One seam in a robot's forearm is closed by six M3 countersunk screws, and we want their heads covered so that milk and dirt don't collect in them.

The screws stand in a ring, 4.8 mm from the seam's face. Their countersinks are 7.1 across and the heads lie 0.2 under the surface. They sit in a shallow seat, 67 mm in diameter and 8.5 wide, that starts at the seam's face; the arm is 68 across on both sides of it. At the seam, the other half's shoulder stands 0.5 mm off the face, so there are 9 mm between the two shoulders.

A fitter must get the cover off and on again by hand, without tools or glue. It is wiped daily with mild cleaner and meets up to 50 °C. An O-ring already seals the seam. 400 a year, please.

An elastic ring that holds by its own tension needs neither glue nor clip. Silicone keeps its stretch at 50 °C and tolerates hot milk and mild cleaner.

The section is a plain rectangle, so rings are simply cut from extruded tube; no mould is needed for 400 a year. The free bore is 65.2 mm. On the 67 mm seat it stretches by 2.8%, enough to stay put and little enough to roll off with a thumb.

The width is 9.1 mm: stretched, that is 9.0 mm and fills the room between the two shoulders, so the ring can't creep off the 7.1 mm countersinks. Their far edge lies 8.4 mm from the seam's face. A ring of 8.3 mm, cut to suit the 8.5 mm seat alone, narrows to 8.2 mm when stretched, and if it creeps across the 0.5 mm gap at the seam it reaches only 7.7 mm, which leaves up to 0.7 mm of each countersink open to milk. The wall is 2.6 mm, thick enough not to dimple into the recesses. The ring stands about 2 mm proud of the arm, which gives fingers an edge to grip.

The model, in CadQuery:

```python
"""Forearm seam band. Silicone band at its free size; it is stretched over the screws of a seam."""

import cadquery as cq

WALL = 4.5
BAND_STEP = 1
BAND_WIDTH = 8.5
BAND_WALL = 2.6
BAND_STRETCH = 0.9
BAND_NARROWING = 0.05  # at each side, when the band is stretched
RUN_GAP = 0.5  # from the seam's face to the other half's shoulder

# the seam between elbow and forearm
gear = 30  # outside radius of the reducer, and radius of every spigot
barrel = gear + WALL
band_seat = barrel - BAND_STEP

bore = band_seat - BAND_STRETCH
band = (
    cq.Workplane("XY", origin=(0, 0, -BAND_WIDTH - BAND_NARROWING))
    .circle(bore + BAND_WALL)
    .circle(bore)
    .extrude(BAND_WIDTH + RUN_GAP + 2 * BAND_NARROWING)  # stretched, it fills the room between the shoulders
)

result = band
```
